Each side door of a flying cargo vehicle hangs on an upright post in the welded 6061 aluminium body frame, two posts a year. Measured from the middle of the post's outward face, the floor rail's top is 650 mm below and the roof rail's underside 650 mm above, both rails being 50 mm wide and flush with that face; a waist rail, 50 mm wide and 30 high, meets the post's forward side at mid-height, the doorway's edge is 37 mm aft, and the hinge's fixed leaf takes four M5 screws on the post's centre line at ±150 and ±450 mm. The door weighs at most 10 kg, with its centre 0.42 m from the hinge, and someone may lean on its far edge, 0.85 m out, with 300 N.

The open door puts 98 × 0.42 + 300 × 0.85 = 296 N m on the post, which the outer screws, 900 mm apart, turn into a pair of 329 N forces. The post then bends by at most 46 N m, reckoned as if its welded ends were free to turn. A 50 x 50 x 2 box of 6061-T6 sees some 8 MPa, so strength is no issue. The 50 mm width is chosen to match the rails and the waist rail, so that all faces lie flush for welding and for the skin.

The post is sawn square to 1,300 mm. Two millimetres of wall can't hold an M5 thread, so the outward wall has four 7 mm holes, drilled in a jig, for flush rivet nuts. The hinge then screws on from outside after painting.

The model, in OpenSCAD:

```openscad
// Hinge post. It lies along x, with its lower end's centre at the origin and +y outward; the middle of its outward face is at (650, 25, 0).

$fn = 96;
eps = 0.01;

RAIL_H = 100;
STUD_W = 50;
STUD_WALL = 2;
NUT_HOLE = 7;
BELLY = 680;
ROOF = 2180;
DECK = BELLY + RAIL_H;
EAVE = ROOF - RAIL_H;
POST_L = EAVE - DECK;
POST_SCREWS = [-450, -150, 150, 450];

// A length of square tube along x.
module sawn(w, wall, length) {
    inner = w - 2 * wall;
    difference() {
        translate([0, -w / 2, -w / 2])
            cube([length, w, w]);
        translate([-eps, -inner / 2, -inner / 2])
            cube([length + 2 * eps, inner, inner]);
    }
}

module door_post(screws) {
    difference() {
        sawn(STUD_W, STUD_WALL, POST_L);
        for (z = screws)
            translate([POST_L / 2 + z, 0, 0])
                rotate([-90, 0, 0])
                    cylinder(d = NUT_HOLE, h = STUD_W);
    }
}

door_post(POST_SCREWS);
```
